The turning body of a desktop arm holds two motors and the shoulder. Heights are from its underside, widths from its mid-plane.

- Below: a pulley with M3 threads on a 26 mm square; a 10 mm hexagon head stands 1 mm up in the middle.
- Shoulder: M6 screw across, at 61.5 mm. Two 57 mm pulleys turn on it, outer faces at 19.5 mm; their bearings' inner rings end at 19.6 mm.
- Two NEMA 17 motors outside, shafts inward, 38.3 mm below the shoulder, with 0.5 mm of belt take-up. They reach about 60 °C.
- Levelling links: M4 pins 29.2 mm behind the axis at 74.5 mm; their bearings' inner rings start at 27 mm.
- Rear bracket: four M3 screws, 22.75 mm to each side, at 23.5 and 32.5 mm.
- At 96° to the right it must press a base switch, whose lever tip is 25 mm behind and 25 mm right of the axis, 1.6 mm up. 0.8° further it must stop against a post, whose front face is 29.25 mm behind the axis and 27.5 to 32.5 mm right of it, and whose top is 1.25 mm up.
- Stall torque 1.8 N m; 200 a year, no moulds.

Motors at 60 °C rule out PLA, so this is printed in PETG, standing on its floor. It is a U: a 4.5 mm floor and two cheeks 5.5 mm thick, 40 mm apart, which leaves the pulleys 0.5 mm on each side.

With so little room the motor screws' heads can't stand out. They sink 3 mm into the cheeks' inner faces, with 2.5 mm left under them. All motor holes are 0.5 mm slots, upright, so that each motor can be pressed down to tension its belt. The large pilot holes get a three-sided roof, which prints without supports.

The shoulder hole is reamed to 6.05 mm, so that play in the screw doesn't use up the belt take-up. A hexagon pocket in the right cheek holds a thin nut.

Ears at the rear top carry the levelling pins, with 1.5 mm lands that touch only the bearings' inner rings. Each cheek has a toe at the front, and the right one swings round to the base switch and then the post.

CAD program (CadQuery, mm):

```python
"""Turret. x points forward, y to the left and z up from the bench; the underside lies at z = 65.5."""

import math
import cadquery as cq

SHOULDER_Z = 127
REAR_R, REAR_ANGLE = 32, 156  # rear levelling pivots, from the shoulder
CAP = {3: (5.5, 3, 2.5), 4: (7, 4, 3)}
BUTTON = {3: (5.7, 1.65, 2), 4: (7.6, 2.2, 2.5)}
SUNK_D = 6
SUNK_BELOW = 0.5
NUT = {4: (7, 3.2), 6: (10, 5.2)}  # across flats, height
THIN_NUT_H = 3
CLEAR = {2.3: 2.5, 3: 3.4, 4: 4.2, 6: 6.2}
PILOT = 2.5  # M3 screws form their own threads in the prints, two diameters deep
HEAD_ROOM = CAP[4][0] + 0.4  # counterbores of the levelling links' pins
LEAD_IN = 0.4
BEARING_W = 5
FLANGE_T = {4: 1, 6: 1.1}
RECESS = 1
PROUD = FLANGE_T[6] - RECESS  # an F686 stands so far out of its print
LAND_D = {4: 6.8, 6: 8.2}  # raised lands that bear on the inner rings only
GAP = 0.5  # between prints that turn against each other
CENTRES = 38.3
TAKE_UP = 0.5  # each belt goes on with its motor at the inner end of the slots; the motor is then drawn out to 10 N a span, and locked
SHOULDER_HOLE = 6.05  # reamed, so that the shoulder screw's play leaves the take-up to the side belts
MOTOR_S = 42.3
MOTOR_HOLES = 31
MOTOR_BOSS = 22
PILOT_PLAY = 0.1  # round the motors' pilot bosses
MOTOR_Z = SHOULDER_Z - CENTRES
SLOT_END = CENTRES + PILOT_PLAY / 2  # from the large pulley's axis to the centre of the slot's inner end
TURRET_Z = 65.5
FLOOR_Z = 70
FLOOR_SCREWS, FLOOR_HOLE = 26, 13.5
CHEEK_X, CHEEK_IN, CHEEK_OUT, CHEEK_TOP, CHEEK_EAR = 21, 20, 25.5, 137, 14
MOTOR_SEAT_Y = 23
EDGE_HOLES_Z, EDGE_HOLE_DEPTH = (89, 98), 8
TOE_X, TOE_IN = 33.5, 14.5
LINK_T = 6
POST_HEAD_Y = 24
SIDES = (-1, 1)  # right, left


def polar(r, angle):
    return r * math.cos(math.radians(angle)), r * math.sin(math.radians(angle))


REAR = polar(REAR_R, REAR_ANGLE)
MOTOR_SCREWS = [(x * MOTOR_HOLES / 2, y * MOTOR_HOLES / 2) for x in SIDES for y in SIDES]
FLOOR_HOLES = [(x * FLOOR_SCREWS / 2, y * FLOOR_SCREWS / 2) for x in SIDES for y in SIDES]


def flank(y, z=0):
    """The side plane at y: its sketches are in x and z, and a negative extrusion goes to the left."""
    return cq.Workplane("XZ", origin=(0, y, z))


def axle(x, y, z, side):
    """A place whose own z points to that side."""
    return cq.Location(cq.Plane(origin=(x, y, z), xDir=(1, 0, 0), normal=(0, side, 0)))


def facing(x, y, z, way):
    """A place whose own z points forward (1) or back (-1)."""
    return cq.Location(cq.Plane(origin=(x, y, z), xDir=(0, 1, 0), normal=(way, 0, 0)))


def corners(at, across, first, last):
    """An octagon's corners from first to last; corner 0 is 22.5 degrees above its x."""
    r = across / 2 / math.cos(math.pi / 8)
    return [(at[0] + polar(r, 22.5 + 45 * k)[0], at[1] + polar(r, 22.5 + 45 * k)[1]) for k in range(first, last + 1)]


def turned(profile):
    return cq.Workplane("XZ").polyline(profile).close().revolve(360, (0, 0, 0), (0, 1, 0)).val()


def bore(d, depth):
    """A hole with a lead-in."""
    return turned([(0, 0), (d / 2 + LEAD_IN, 0), (d / 2, -LEAD_IN), (d / 2, -depth), (0, -depth)])


def roof(d):
    """Three sides of an octagon over a lying hole, so that it prints without supports."""
    return [polar(d / 2, 45), *corners((0, 0), d, 1, 2), polar(d / 2, 135)]


def land(d, height):
    r = LAND_D[d] / 2
    return turned([(0, 0), (r + height, 0), (r, height), (0, height)])


def countersink(depth):
    r = SUNK_D / 2 + 0.1
    return turned([(0, 0), (r, 0), (r, 0.1 - SUNK_BELOW), (CLEAR[3] / 2, (CLEAR[3] - SUNK_D) / 2 - SUNK_BELOW),
                   (CLEAR[3] / 2, -depth), (0, -depth)])


def cheek():
    """The left cheek, with its toe and the ear for the rear levelling link."""
    post = (REAR[0], SHOULDER_Z + REAR[1])
    ear = corners(post, CHEEK_EAR, 1, 4)
    screws = [(x, MOTOR_Z - TAKE_UP / 2 + z) for x, z in MOTOR_SCREWS]
    wall = (
        flank(CHEEK_IN)
        .polyline([(-CHEEK_X, TURRET_Z), (CHEEK_X, TURRET_Z), (CHEEK_X, CHEEK_TOP - 13), (CHEEK_X - 13, CHEEK_TOP), (-2, CHEEK_TOP),
                   *ear, (-CHEEK_X, ear[-1][1] + ear[-1][0] + CHEEK_X)])
        .close()
        .extrude(CHEEK_IN - CHEEK_OUT)
        .faces(">Y")
        .edges()
        .filter(lambda e: e.Center().z > MOTOR_Z + MOTOR_S / 2)
        .chamfer(0.8)
    )
    toe = (  # the right toe presses the base switch
        flank(TOE_IN)
        .polyline([(CHEEK_X, TURRET_Z), (TOE_X, TURRET_Z), (TOE_X, TURRET_Z + 3), (TOE_X - 4, FLOOR_Z + 2),
                   (CHEEK_X + 3.5, FLOOR_Z + 2), (CHEEK_X, FLOOR_Z)])
        .close()
        .extrude(TOE_IN - CHEEK_OUT)
    )
    bevel = (  # its inner side is bevelled
        cq.Workplane("YZ", origin=(CHEEK_X, 0, 0))
        .polyline([(TOE_IN, TURRET_Z + 2), (CHEEK_IN - 1, FLOOR_Z + 2), (TOE_IN, FLOOR_Z + 2)])
        .close()
        .extrude(TOE_X - CHEEK_X)
    )
    gusset = (
        flank(CHEEK_IN)
        .polyline([(CHEEK_X, FLOOR_Z), (CHEEK_X + 3.5, FLOOR_Z + 2), (CHEEK_X, FLOOR_Z + 5.5)])
        .close()
        .extrude(CHEEK_IN - CHEEK_OUT)
    )
    wall = wall.union(toe).cut(bevel).union(gusset)

    wall = (
        wall.union(land(4, GAP + LINK_T - BEARING_W).moved(axle(post[0], CHEEK_OUT, post[1], 1)))
        .cut(bore(HEAD_ROOM, POST_HEAD_Y - CHEEK_IN).moved(axle(post[0], CHEEK_IN, post[1], -1)))
        .cut(flank(CHEEK_IN).moveTo(*post).circle(CLEAR[4] / 2).extrude(10, both=True))
    )

    # NEMA 17 face, in slots; the large one is roofed for printing
    r = (MOTOR_BOSS + PILOT_PLAY) / 2
    boss_slot = (
        flank(CHEEK_IN, SHOULDER_Z - SLOT_END)
        .polyline(roof(2 * r))
        .threePointArc(polar(r, 157.5), (-r, 0))
        .lineTo(-r, -TAKE_UP)
        .threePointArc((0, -TAKE_UP - r), (r, -TAKE_UP))
        .lineTo(r, 0)
        .threePointArc(polar(r, 22.5), polar(r, 45))
        .close()
        .extrude(-10)
    )
    screw_slots = flank(CHEEK_IN).pushPoints(screws).slot2D(TAKE_UP + CLEAR[3], CLEAR[3], 90).extrude(-10)
    head_d = BUTTON[3][0] + 0.4
    head_slots = flank(CHEEK_IN).pushPoints(screws).slot2D(TAKE_UP + head_d, head_d, 90).extrude(CHEEK_IN - MOTOR_SEAT_Y)
    wall = wall.cut(boss_slot).cut(screw_slots).cut(head_slots)

    for way in SIDES:
        for z in EDGE_HOLES_Z:
            wall = wall.cut(bore(PILOT, EDGE_HOLE_DEPTH).moved(facing(way * CHEEK_X, (CHEEK_IN + CHEEK_OUT) / 2, z, way)))
    return wall


left_cheek = cheek()
turret = (
    cq.Workplane("XZ")
    .polyline([(-CHEEK_X, TURRET_Z), (TOE_X - 3.5, TURRET_Z), (TOE_X - 3.5, TURRET_Z + 1.5), (CHEEK_X, FLOOR_Z), (-CHEEK_X, FLOOR_Z)])
    .close()
    .extrude(CHEEK_IN, both=True)
    .union(left_cheek)
    .union(left_cheek.mirror("XZ"))
    .union(land(6, GAP - PROUD).moved(axle(0, CHEEK_IN, SHOULDER_Z, -1)))
    .cut(bore(SHOULDER_HOLE, 2 * CHEEK_OUT).moved(axle(0, CHEEK_OUT, SHOULDER_Z, 1)))
)

# the shoulder screw's nut floats in this pocket, and so follows the stack of bearings
nut_pocket = (
    flank(-CHEEK_IN - THIN_NUT_H, SHOULDER_Z)
    .polygon(6, (NUT[6][0] + 0.2) / math.cos(math.pi / 6))
    .extrude(-THIN_NUT_H)
)
turret = turret.cut(nut_pocket)

turret = turret.cut(cq.Workplane("XY", origin=(0, 0, FLOOR_Z)).circle(FLOOR_HOLE / 2).extrude(5, both=True))
for x, y in FLOOR_HOLES:
    turret = turret.cut(countersink(FLOOR_Z - TURRET_Z).moved(cq.Location((x, y, FLOOR_Z))))

result = turret
```
